The drone's camera turret hangs under a 112 mm square opening (corner radius 8) in the belly of a 3 mm nylon shell. Design the fitting inside that stiffens this opening and holds what is around it.

x is from the mid-plane, y aft, z up from the ground; the belly's inside is near z = 263, slightly curved. The opening is centred at y = 110 and must stay clear. Four M4 screws come up from below at x = ±63, y = 65 and 155, and carry the 1.5 kg turret, 44 N in a hard landing. A rangefinder, 24 mm in diameter and 24 long, looks down at x = 0, y = -30 with its face at z = 260. A tray rests at z = 345 on two M3 screws at x = ±27, y = 178.

Leg beams leave y = -95 to 245 free. The fitting goes in through a hatch of 170 × 280 mm. We need 60 a year.

Curved belly, posts, cup and rim in one piece suit sintered PA12, which needs no mould for 60 a year.

- A 2 mm skin follows the belly and is bonded to it, 140 mm wide round the opening.
- A rim 3.2 mm thick rises round the opening to z = 288. That upright edge gives back the stiffness that the hole takes out.
- Four 11 mm posts hold M4 threaded inserts, set from above. The turret's pull then draws them towards the belly wall instead of out of the nylon.
- A tongue 36 mm wide runs forward to a cup with a 24.2 mm bore for the rangefinder. A 3.2 mm keel joins cup and rim.
- Two 11 mm posts with a web between them reach up to the tray at z = 345 and take M3 inserts.

The whole is 236 mm long, so it passes the hatch and lies between the leg beams.

The part in build123d (millimetres):

```python
"""Gimbal cradle. Stiffens the belly's opening with a coaming, and carries the rangefinder on its tongue"""

import functools
import math
from bisect import bisect
from build123d import *

FIT = 0.2
CLEAR = {3: 3.4, 4: 4.5, 5: 5.5}  # clearance holes
INSERT = {3: 6, 4: 8, 5: 10}  # lengths of the heat-set inserts
POD = [(-584, 7, 337, 344, 351, 2, 2), (-572, 27, 322, 343, 369, 2.2, 2.3), (-530, 57, 297, 341, 404, 2.3, 2.9), (-440, 92, 276, 339, 446, 2.4, 3.3),
       (-300, 122, 266, 340, 483, 2.6, 3.7), (-150, 136, 262, 346, 499, 2.9, 4), (0, 138, 260, 355, 503, 3.2, 4), (240, 134, 262, 374, 500, 3.4, 4),
       (380, 122, 277, 394, 493, 3.3, 3.6), (470, 102, 314, 412, 486, 3, 3), (540, 78, 358, 422, 481, 2.7, 2.7), (602, 53, 374, 425, 476, 2.1, 2.1)]
NOSE_Y = POD[0][0]
POD_END_Y = POD[-1][0]
POD_WALL = 3
GLUE_LINE = 0.1
OPENING_R = 8
RANGEFINDER = (0, -30, 260)
RANGEFINDER_D = 24
CRADLE_SKIN, CRADLE_WEB, CRADLE_HALF_W, CRADLE_TONGUE_W, CRADLE_RIB_Z, POST_D = 2, 3.2, 70, 36, 288, 11
FLOOR_Z = 310
TRAY_Z = 345
TRAY_POSTS = [(s * 27, y) for y in (178, 296, 356) for s in (1, -1)]
BALL_Y = 110
GIMBAL_OPENING = 112
GIMBAL_HATCH_HOLES = (126, 90)


def corners(width, length):
    return [(sx * width / 2, sy * length / 2) for sx in (1, -1) for sy in (1, -1)]


def block(x=(-2000, 2000), y=(-2000, 2000), z=(-1000, 1000)):
    return Solid.make_box(x[1] - x[0], y[1] - y[0], z[1] - z[0], Plane((x[0], y[0], z[0])))


def rod(start, end, d):
    way = Vector(end) - Vector(start)
    return Solid.make_cylinder(d / 2, way.length, Plane(start, z_dir=way))


def turned(profile, place=Location()):
    """A body of revolution about the place's z; profile: (radius, z)."""
    return place * Solid.revolve(Face(Wire.make_polygon([(r, 0, z) for r, z in profile])), 360, Axis.Z)


def post(place, d, low, high):
    return place * rod((0, 0, low), (0, 0, high), d)


def insert_hole(place, m):
    return post(place, m + 1, -INSERT[m] - 1.5, 0.01)


def screw_way(place, m, grip, head_d, head_room=30):
    """Clearance hole and counterbore for a screw whose head bears at the place."""
    return turned([(0, head_room), (head_d / 2, head_room), (head_d / 2, 0), (CLEAR[m] / 2, 0), (CLEAR[m] / 2, -grip - 0.01), (0, -grip - 0.01)], place)


def pod_row(y):
    """The pod's row at y, on curves through the given rows that never overshoot them."""
    runs = [math.sqrt(row[0] - NOSE_Y + 1) for row in POD]
    run = math.sqrt(y - NOSE_Y + 1)
    k = min(max(bisect(runs, run) - 1, 0), len(POD) - 2)
    rates = [[(v - u) / (s1 - s0) for u, v in zip(a, b)] for a, b, s0, s1 in zip(POD, POD[1:], runs, runs[1:])]
    slopes = [rates[0], *([2 * p * q / (p + q) if p * q > 0 else 0 for p, q in zip(a, b)] for a, b in zip(rates, rates[1:])), rates[-1]]
    h = runs[k + 1] - runs[k]
    t = (run - runs[k]) / h
    return [(1 + 2 * t) * (1 - t) ** 2 * a + t * (1 - t) ** 2 * h * p + t * t * (3 - 2 * t) * b + t * t * (t - 1) * h * q
            for a, b, p, q in zip(POD[k], POD[k + 1], slopes[k], slopes[k + 1])][1:]


def pod_belly(x, y):
    half, belly, mid, _, _, full = pod_row(y)
    return mid + (belly - mid) * (1 - abs(x / half) ** full) ** (1 / full)


def pod_point(y, turn):
    """On the skin, so far round the section from the port flank."""
    half, belly, mid, top, full_above, full_below = pod_row(y)
    c, s = math.cos(turn), math.sin(turn)
    high, full = (top - mid, full_above) if s > 0 else (mid - belly, full_below)
    r = (abs(c) ** full + abs(s) ** full) ** (-1 / full)
    return Vector(half * c * r, y, mid + high * s * r)


def pod_section(y, wall=0.0):
    """The skin's section or, with a wall, the one that lies so deep under the skin."""
    def point(turn):
        skin = pod_point(y, turn)
        normal = (pod_point(y + 1, turn) - skin).cross(pod_point(y, turn + 1e-4) - pod_point(y, turn - 1e-4)).normalized()
        outward = Vector(normal.X, 0, normal.Z)
        return skin - outward * wall / outward.length ** 2

    step, edges = math.pi / 12, []
    for side in (1, -1):
        points = [point(side * k * step) for k in range(13)]
        rise = (points[6].Z - points[0].Z) * step
        edges.append(Edge.make_spline(points, [Vector(0, 0, rise), Vector(0, 0, -rise)], parameters=list(range(13)), scale=False))
    return Wire(edges)


@functools.cache
def pod(wall=0.0):
    """The pod's outer body or, with a wall, the room in it. Sections crowd toward the ends."""
    start, end = NOSE_Y + abs(wall), POD_END_Y + (3 if wall else 0)
    return Solid.make_loft([pod_section(start + (end - start) * (0.08 * u + 0.92 * math.sin(u * math.pi / 2) ** 2), wall) for u in (k / 27 for k in range(28))])


OVER = Rot(0, 180, 0)
GIMBAL_SEATS = [Pos(x, BALL_Y + y, pod_belly(x, BALL_Y + y) - GLUE_LINE) * OVER for x, y in corners(*GIMBAL_HATCH_HOLES)]
GIMBAL_INSERTS = [place * OVER * Pos(0, 0, POD_WALL + CRADLE_SKIN + INSERT[4]) for place in GIMBAL_SEATS]  # set from above, so that the load seats them


def gimbal_opening(inset=0.0):
    with BuildSketch() as opening:
        with Locations((0, BALL_Y)):
            RectangleRounded(GIMBAL_OPENING - 2 * inset, GIMBAL_OPENING - 2 * inset, OPENING_R - inset)
    return opening.sketch.face()


def from_below(face, top=280):
    return Solid.extrude(Pos(0, 0, top) * face, (0, 0, -30))


def belly_pad(x, y):
    """The foot by which a fitting is bonded into the pod"""
    return block(x, y, (200, FLOOR_Z)) - pod(POD_WALL + GLUE_LINE + CRADLE_SKIN)


def bonded_in(solids):
    return (solids[0] + solids[1:]) & pod(POD_WALL + GLUE_LINE)


def tray_posts(points):
    """Posts in pairs, each pair with a web between"""
    return [*(post(Pos(x, y, 0), POST_D, 200, TRAY_Z) for x, y in points), *(block((-x, x), (y - CRADLE_WEB / 2, y + CRADLE_WEB / 2), (200, TRAY_Z - 25)) for x, y in points[::2])]


def keel(front, back):
    return block((-CRADLE_WEB / 2, CRADLE_WEB / 2), (front, back), (200, CRADLE_RIB_Z))


posts, sensor, front = TRAY_POSTS[:2], Pos(*RANGEFINDER), BALL_Y - CRADLE_HALF_W
with BuildPart() as cradle:
    add(bonded_in([belly_pad((-CRADLE_HALF_W, CRADLE_HALF_W), (RANGEFINDER[1] - CRADLE_TONGUE_W / 2, posts[0][1] + 10)), *tray_posts(posts),
                   *(post(place, POST_D, -30, 0) for place in GIMBAL_INSERTS), post(sensor, RANGEFINDER_D + 5, 0, 16),
                   from_below(gimbal_opening(-CRADLE_WEB), CRADLE_RIB_Z), keel(RANGEFINDER[1] + RANGEFINDER_D / 2 + 1, BALL_Y)]))
    add([block(sorted((side * CRADLE_TONGUE_W / 2, side * 100)), (-100, front)) for side in (1, -1)], mode=Mode.SUBTRACT)
    add([from_below(gimbal_opening(), CRADLE_RIB_Z + 1), post(sensor, RANGEFINDER_D + FIT, -5, 17)], mode=Mode.SUBTRACT)
    add([*(insert_hole(Pos(x, y, TRAY_Z), 3) for x, y in posts), *(screw_way(place * Pos(0, 0, -INSERT[4]), 4, 5, 5) for place in GIMBAL_INSERTS)], mode=Mode.SUBTRACT)

result = cradle.part
```
